Each clamp arm of the saw swings on short pins, one above the blade and one below. This is that pin. Measure from the outer face of the arm's boss, going inward along the axis.

The boss is 80 mm across with a 40 mm reamed bore, 33 mm deep. Its outer face has four M8 threads on a 60 mm circle, the first at 15°. A bronze bush in the frame follows from 33.5 to 95 mm, with a 40 mm bore. A 50 mm washer and a greaseable M12 x 25 bolt go on at the inner end; they must keep the arm in place yet leave it 0.5 mm of end play each way. Grease from that bolt has to reach the middle of the bush.

The load is 34 kN across the axis, while the arm swings slowly through 66°. Expect grit and seawater. Sixteen a year.

The bush carries its load about 31 mm inside the boss's mouth, so the pin bends there with 34 kN x 31 mm = 1.05 kN m. On a 40 mm shank that is 170 MPa, easy for tempered 42CrMo4, which also wears well against bronze.

I turn it in one piece with its head. The shank is 39.92 mm, which gives 0.08 mm of running play, and ends at 95.5 mm, so the washer seats on the pin and stands 0.5 mm off the bush. The boss stands as far off the bush's other end, which makes 1 mm in all. The head is 78 mm across and 8 mm thick, with four 9 mm holes for the boss's screws and four scallops between them.

The M12 thread in the inner end runs into a 4 mm cross hole. This opens into a groove 6 mm wide and 37 mm in diameter, 67 mm in, near the bush's middle. Only about a quarter of the bending is left there, so the groove costs no strength.

The part in CadQuery (millimetres):

```python
"""Pivot pin. One above and one below: the blade passes between them. Grease comes through the bolt in its inner end, and flushes the bush.

Drawn as the upper one. z counts up from the blade's plane: the boss's outer face lies at z = 174, and inward is -z.
"""

import cadquery as cq

ARM_T, ARM_IN = 15, 141
ARM_TOP = ARM_IN + ARM_T
BOSS_H = 18
PIVOT_BOSS_D = 80
BOSS_TOP = ARM_TOP + BOSS_H
PIVOT_D = 40
RUN = 0.08
END_PLAY = 0.5
PIVOT_CAP_R = 30
CAP_T = 8
HOUSING_IN = 79
GREASE_Z, GREASE_GROOVE, GREASE_D = 107, (37, 6), 4  # in the pivot pin, at the middle of its bush
PITCH = {5: 0.8, 6: 1, 8: 1.25, 10: 1.5, 12: 1.75, 16: 2, 20: 2.5}
CLEAR = {6: 6.6, 8: 9, 10: 11, 12: 13.5, 16: 17.5, 20: 21}


def turned(*profile):
    """Revolves (diameter, z) about the z axis."""
    points = [(d / 2, z) for d, z in profile]
    return cq.Workplane("XZ").polyline(points).close().revolve(360, (0, 0, 0), (0, 1, 0))


def tapped_hole(d, depth):
    """A blind hole up from z = 0. Threads stand at their major diameter."""
    core, deep = d - PITCH[d], depth + 3 * PITCH[d]
    return turned((0, 0), (d, 0), (d, depth), (core, depth), (core, deep), (0, deep + 0.3 * core))


PIVOT_PIN_END = HOUSING_IN - END_PLAY


def pivot_pin_blank():
    d, floor, chamfer = PIVOT_D - RUN, GREASE_GROOVE[0], 1.5
    low, high = GREASE_Z - GREASE_GROOVE[1] / 2, GREASE_Z + GREASE_GROOVE[1] / 2
    return turned((0, PIVOT_PIN_END), (d - 2 * chamfer, PIVOT_PIN_END), (d, PIVOT_PIN_END + chamfer),
                  (d, low), (floor, low), (floor, high), (d, high), (d, BOSS_TOP),
                  (PIVOT_BOSS_D - 2, BOSS_TOP), (PIVOT_BOSS_D - 2, BOSS_TOP + CAP_T), (0, BOSS_TOP + CAP_T))


SCALLOP_D, SCALLOP_R = 30, 42

cap = cq.Workplane("XY", origin=(0, 0, BOSS_TOP))
scallops = cap.polarArray(SCALLOP_R, 60, 360, 4).circle(SCALLOP_D / 2).extrude(CAP_T)
cap_holes = cap.polarArray(PIVOT_CAP_R, 15, 360, 4).circle(CLEAR[8] / 2).extrude(CAP_T)
grease_hole = (
    cq.Workplane("YZ", origin=(0, 0, GREASE_Z))
    .circle(GREASE_D / 2)
    .extrude(GREASE_GROOVE[0] / 2, both=True)
)

result = (
    pivot_pin_blank()
    .cut(scallops)
    .cut(tapped_hole(12, 24).translate((0, 0, PIVOT_PIN_END)))
    .cut(grease_hole)
    .cut(cap_holes)
)
```
